- Carries one wing, a flat solar panel, on the right side of a small robot's spine.
- Axes: x right, y to the tail, z up, from the floor under the waist.
- Panel: 66 x 37 mm, 10 g. The middle of its back is at (60.4, 51.0, 62.5). Its length points outward, swept back 47° and drooping 11.5°; it is rolled 16°, rear edge up. It is bedded on the hoop in silicone.
- A locator under the panel drops inside the hoop with 0.3 mm of play. It is 31.8 mm wide and reaches 30.4 mm outward from the panel's middle.
- Spine rail: 2 mm rod along y at x = 18.5, z = 75. Its outside is free from y = -33.2 to 49.4.
- Load: 1 N at the middle of the tip edge, with no set.
- In view; dry. 10 a year.

The hoop is one 1.6 mm stainless wire that leaves the rail, runs round under the panel's rim and returns to the rail. One piece means no joint out on the wing.

The locator sets the loop. With 0.3 mm of play and half a wire, the centreline lies 17 mm from the panel's middle line, 1.5 mm inside its edge, so the panel hides it from above.

Both ends turn along the outside of the rail. After the bends, about 12 mm of wire lies against it at each end, which gives the braze length instead of a 2 mm² butt face. The rear end turns back toward the tail to use the free stretch there.

The tip is 73 mm from the rear lap in plan. If that leg took the whole 1 N, it would see 73 / 0.40 = 182 MPa, against 205 MPa of annealed yield. The margin is small, but the wire stays light to the eye.

Six corners, all of 2 mm centreline radius, suit one bending tool.

CAD program (CadQuery, mm):

```python
"""Right middle hoop."""

import math
import cadquery as cq

MAIN_D, WIRE_D = 2.0, 1.6
WIRE_BEND = 2.0
LAP = (MAIN_D + WIRE_D) / 2
BRAZE_GAP = 0.05  # a side, in slots and seats
RAIL_X, RAIL_Z = 18.5, 75.0
TAIL_Y = 80.0
RIB_T = 1.5
PANEL_L, PANEL_W = 66.0, 37.0
WINGS = (  # middle of the right panel's back; its sweep, droop and roll
    ((60.4, -40.5, 63.0), (47.0, 11.5, 16.0)),
    ((60.4, 51.0, 62.5), (47.0, 11.5, 16.0)),
    ((49.0, 102.5, 73.6), (43.5, 17.5, 12.0)),
)
HOOP_INSET = 1.5  # each hoop runs under its panel's rim
KNEE_OUT = 13.5
STALK_OUT = 6.0
FRONT_LAP, REAR_LAP, LAP_GAP = (-58.0, -20.5), (32.0, 66.5), 0.4
STALK_X = 6.0
OVERRUN = 2.0
AXLES_Y = (-34.0, TAIL_Y)


def sided(point, side):
    x, y, z = point
    return cq.Vector(side * x, y, z)


def at(place, *point):
    return (place * cq.Location(cq.Vector(*point))).toTuple()[0]


def wing_place(wing, side=1):
    """A wing panel's back; its x runs outward along the panel."""
    middle, (sweep, droop, roll) = WINGS[wing]
    turn = sweep if side > 0 else 180 - sweep
    return (
        cq.Location(sided(middle, side))
        * cq.Location((0, 0, 0), (0, 0, 1), turn)
        * cq.Location((0, 0, 0), (0, 1, 0), droop)
        * cq.Location((0, 0, 0), (1, 0, 0), side * roll)
    )


def under_wing(wing, along, edge, below=0):
    """A hoop's centre under a long edge of a right panel: edge -1 is the front one."""
    return at(wing_place(wing), along, edge * (PANEL_W / 2 - HOOP_INSET), -WIRE_D / 2 - below)


def beside_rail(*ys):
    """A hoop's centre where it is lapped on the outside of the right rail."""
    return [(RAIL_X + LAP, y, RAIL_Z) for y in ys]


def under_bar(start, x, bar_y, gap):
    """The end of a wire that comes from start, touches a cross bar of the spine from below and runs on a little."""
    _, y, z = start
    dy, dz = bar_y - y, RAIL_Z - z
    reach = math.hypot(dy, dz)
    angle = math.atan2(dz, dy) - math.copysign(math.asin(gap / reach), dy)
    run = math.sqrt(reach**2 - gap**2) + OVERRUN
    return (x, y + run * math.cos(angle), z + run * math.sin(angle))


def hoop_path(wing, side):
    """Round under one wing, from its front root to its rear one. The middle hoop's front lap starts just behind the rib that carries the rail at y = -34."""
    inner, horn, middle = -PANEL_L / 2, RIB_T / 2 + BRAZE_GAP, sum(REAR_LAP) / 2
    first, last = (under_wing(wing, inner - HOOP_INSET, edge) for edge in (-1, 1))
    tips = [under_wing(wing, PANEL_L / 2 - HOOP_INSET, edge) for edge in (-1, 1)]
    stalk = under_wing(wing, inner - STALK_OUT, 1)
    points = (
        [under_wing(wing, inner - KNEE_OUT, -1), *tips, last, *beside_rail(FRONT_LAP[0], AXLES_Y[0] - horn)],
        [*beside_rail(AXLES_Y[0] + horn, FRONT_LAP[1]), first, *tips, last, *beside_rail(REAR_LAP[0], middle)],
        [*beside_rail(middle + LAP_GAP, REAR_LAP[1]), first, *tips, stalk, under_bar(stalk, STALK_X, TAIL_Y, LAP)],
    )[wing]
    return [sided(point, side) for point in points]


points = hoop_path(1, 1)
d = WIRE_D
radius = WIRE_BEND

centre = cq.Wire.makePolygon(points).fillet(radius)
section = cq.Plane(origin=points[0], normal=points[1] - points[0])
rod = cq.Workplane(section).circle(d / 2).sweep(cq.Workplane(obj=centre))

result = rod
```
